- Hand grip that spins on the crank of a harrow's jack, about 54 turns for a full lift.
- Spindle: upright 11 mm steel rod, its top 20 mm threaded M12. The grip goes on from above.
- Held between two washers, 20 mm outside and 2 mm thick, with 54.6 mm between them. It must turn freely there.
- On the upper washer sits an M12 lock nut, 18 mm across flats and 14.4 mm high. The palm shouldn't rub on it. The spindle's end stands 0.9 mm out of the nut.
- Room: the grip swings between two fixed posts, above their tops. Seen from above they stand 20 mm from the spindle's axis, and they end at least 15 mm below the grip's foot.
- Between lifts the crank is folded over, and the grip leans on the jack's tube with its top end pointing down.
- Load: 50 N turning; now and then someone leans on it with 300 N.
- Sun, frost, mud, gloves.
- Needed: 1,000 a year.

A grip that has to be hollow, smooth and rustproof suits an injection moulding. I choose PP, which runs on steel without grease. It has to be a black, UV-stabilised impact copolymer, as plain PP cracks in the sun and turns brittle in frost.

It is 75 mm long, 32 mm across at the top and 20 mm at the foot, so the hand doesn't slide off upwards, and its foot passes at least 15 mm above the posts' tops. Seen from above, the grip stays 4 mm inside them. The bore starts at 12.2 mm, to pass over the thread, and widens upwards as draft. It ends at a seat 54 mm up, which leaves 0.6 mm of play between the washers.

Above the seat the grip is open, about 27 mm wide, and hides the washer, the nut and the spindle's end, so the palm rubs on none of them. This is what the 75 mm are for: with the grip resting on its lower washer, a length of 70 mm would leave the last 1 mm of the nut and 1.9 mm of the spindle above the rim. At 75 mm the rim stands 3 mm above the spindle's end.

Solid, it would be up to 9 mm thick and would sink as it cools. A ring cored out round the bore leaves outer walls of 2 to 3 mm and a solid foot 11 mm high. Rain that gathers in the ring runs out when the crank is folded. The gate is on the top rim, where nothing rubs.

The part in OpenSCAD (millimetres):

```openscad
// Grip.

$fn = 96;

GRIP_L = 75;  // the rim stands 3 above the spindle's end
GRIP_D = 32;
GRIP_FOOT_D = 20;
GRIP_BELLY = 50;
GRIP_BORE = 12.2;
GRIP_SEAT = 54;
GRIP_CORE = 11;
GRIP_WALL = 2.4;

eps = 0.01;

// Points of the arc from one point to another that leaves the first
// square to the unit vector n, which points to the arc's centre.
function tangent_arc(from, to, n, steps = 24) =
    let (
        chord = to - from,
        radius = (chord * chord) / (2 * (chord * n)),
        c = from + radius * n,
        a0 = atan2(from[1] - c[1], from[0] - c[0]),
        a1 = atan2(to[1] - c[1], to[0] - c[0])
    )
    [
        from,
        for (i = [1 : steps - 1])
            let (a = a0 + (a1 - a0) * i / steps)
            c + radius * [cos(a), sin(a)],
        to
    ];

// The bore, the nut's recess, and a ring that is cored out round the sleeve.
module grip_hollow() {
    b = GRIP_BORE / 2;
    r = GRIP_D / 2 - GRIP_WALL;
    polygon([
        [-eps, -eps], [b, -eps], [b, 0],
        [b + 0.5, GRIP_SEAT], [b + 2, GRIP_SEAT],
        [b + 2.4, GRIP_CORE], [b + 3.7, GRIP_CORE],
        [r - 0.5, GRIP_BELLY], [r, GRIP_L],
        [r, GRIP_L + eps], [-eps, GRIP_L + eps]
    ]);
}

module grip_outline() {
    r = GRIP_D / 2;
    lean = atan(0.5 / (GRIP_L - GRIP_BELLY));
    polygon(concat(
        [[0, 0], [0, GRIP_L], [r, GRIP_L]],
        tangent_arc([r - 0.5, GRIP_BELLY], [GRIP_FOOT_D / 2, 0], [-cos(lean), sin(lean)])
    ));
}

module grip() {
    rotate_extrude()
        difference() {
            grip_outline();
            grip_hollow();
        }
}

grip();
```
